Some customers add a satellite receiver to their quadcopter: 18 x 18 x 8 mm, about 6 g, with a lead from one side. It needs a place at the tail, open to the sky, where it can be pushed in and pulled out without tools.

Two side brackets carry your part. Their inner faces are 13 mm apart, and each has two 2.7 mm holes, 5.9 mm apart, for 2.5 mm screws from outside that reach 5.2 mm into your part. Take the front hole as datum and the line through both as the y direction, aft. The brackets' upper edges run parallel to it, 3.6 mm above, from y -2.7 to +9.3; your part rests there. The line slopes down aft by 35 degrees.

An antenna seat stands in front and ends at y -3.2. In front of y -2.7 the brackets rise too, by up to 4.6 mm above those edges. Behind there is free space. The lead comes from the front. A drop at 100 g makes the receiver pull with 6 N. 3,000 a year.

Snapping the receiver in by hand needs lips that bend, and the tail gets hit, so TPU suits both. It is injection moulded.

The pocket is 18.2 mm square and 8 mm deep, with 1.6 mm walls and a 1.3 mm floor. Three lips, each 10 mm long, reach 0.8 mm over its edge. Their steep lead-in lets the receiver push them aside. The front has no lip; a 9 mm opening there passes the lead. Under each lip the floor has a window, through which the mould forms the lip's underside.

The tray rests on the brackets' edges, and its front wall starts at y -2.7, clear of the antenna seat. Below the floor a lug, 13 mm wide, fits between the brackets. It has 2 mm pilot holes for the thread-forming screws. A 2 mm slot divides it, which avoids a single lump of 13 mm and still leaves 5.5 mm on each side for the 5.2 mm of screw. These halves are still over three times as thick as the walls, so they cool slowly and may show sink marks.

CAD program (build123d, mm):

```python
"""Tray. Open tray for the optional satellite receiver, with lips that snap over it and a lug for four screws.

The origin is midway between the brackets, at the front wall's outer face and the floor's underside: 2.7 in front of the brief's datum, the front hole, and 3.6 above it.
"""

import math
from build123d import *

TAIL_IN = 6.5
TRAY_W = 21.4
TRAY_H = 9.3
TRAY_POCKET = 18.2
TRAY_DEPTH = 8
TRAY_SCREWS = [(2.7, -3.6), (8.6, -3.6)]
LIP_IN, LIP_H, LIP_LEAD = 0.8, 1.9, 0.9                     # the tray's lips: over the pocket, high, and their lead-in at 30 degrees
LIP_L, LIP_WINDOW = 10, (1.6, 11.6)                         # a lip's length, and the window under it for the mould's tapered blade
HIGH = (Align.CENTER, Align.CENTER, Align.MAX)


def outline(corners, radius=0.0):
    """A face from corners (x, y) or (x, y, radius); a radius shrinks where its edges are too short for it."""
    points = [Vector(*c[:2]) for c in corners]
    count = len(points)
    ways = [(points[(i + 1) % count] - points[i]).normalized() for i in range(count)]
    turns = [math.acos(max(-1, min(1, ways[i - 1].dot(ways[i])))) for i in range(count)]
    wish = [(c[2] if len(c) > 2 else radius) * math.tan(t / 2) if t > 1e-3 else 0 for c, t in zip(corners, turns)]
    room = [min(1, (points[(i + 1) % count] - points[i]).length / max(wish[i] + wish[(i + 1) % count], 1e-9)) for i in range(count)]
    reach = [wish[i] * min(room[i - 1], room[i]) for i in range(count)]
    edges = []
    for i in range(count):
        start, end = points[i] - ways[i - 1] * reach[i], points[i] + ways[i] * reach[i]
        if reach[i]:
            edges.append(Edge.make_tangent_arc(start, ways[i - 1], end))
        onward = points[(i + 1) % count] - ways[i] * reach[(i + 1) % count]
        if (onward - end).length > 1e-6:
            edges.append(Edge.make_line(end, onward))
    face = Face(Wire(edges))
    return face if face.normal_at().Z > 0 else -face


wall, middle, nose = (TRAY_W - TRAY_POCKET) / 2, TRAY_W / 2, TRAY_POCKET / 2 - LIP_IN
lip = extrude(Plane.XZ * outline([(nose, 0), (middle, 0), (middle, LIP_H, 0.5), (nose + LIP_LEAD, LIP_H), (nose, LIP_H - LIP_LEAD / math.tan(math.radians(30)))]), LIP_L / 2, both=True)
with BuildPart() as part:
    with BuildSketch(), Locations((0, middle)):
        RectangleRounded(TRAY_W, TRAY_W, 0.8)
    extrude(amount=TRAY_H)
    with Locations((0, middle, TRAY_H)):
        Box(TRAY_POCKET, TRAY_POCKET, TRAY_DEPTH, align=HIGH, mode=Mode.SUBTRACT)
        with PolarLocations(0, 3, 0, 270):
            add(lip)
    with Locations((0, middle, 0)), PolarLocations((TRAY_POCKET - LIP_WINDOW[0]) / 2, 3, 0, 270):    # the lips' undersides are formed through these
        Box(*LIP_WINDOW, 2 * wall, mode=Mode.SUBTRACT)
    (first, drop), (last, _) = TRAY_SCREWS
    extrude(Plane.YZ * outline([(first - 2.5, 0.2), (first - 2.5, drop - 2.5, 2.4), (last + 2.5, drop - 2.5, 2.4), (last + 2.5, 0.2)]), TAIL_IN, both=True)
    with Locations((0, (first + last) / 2, drop - 2.5)):
        Box(2, 20, 9, mode=Mode.SUBTRACT)
    with Locations(Plane.YZ), Locations(TRAY_SCREWS):
        Cylinder(2 / 2, 2 * TAIL_IN, mode=Mode.SUBTRACT)
    with Locations((0, 0, 5)):    # way for its lead
        Box(9, 2 * wall + 0.1, 4.4, mode=Mode.SUBTRACT)

result = part.part
```
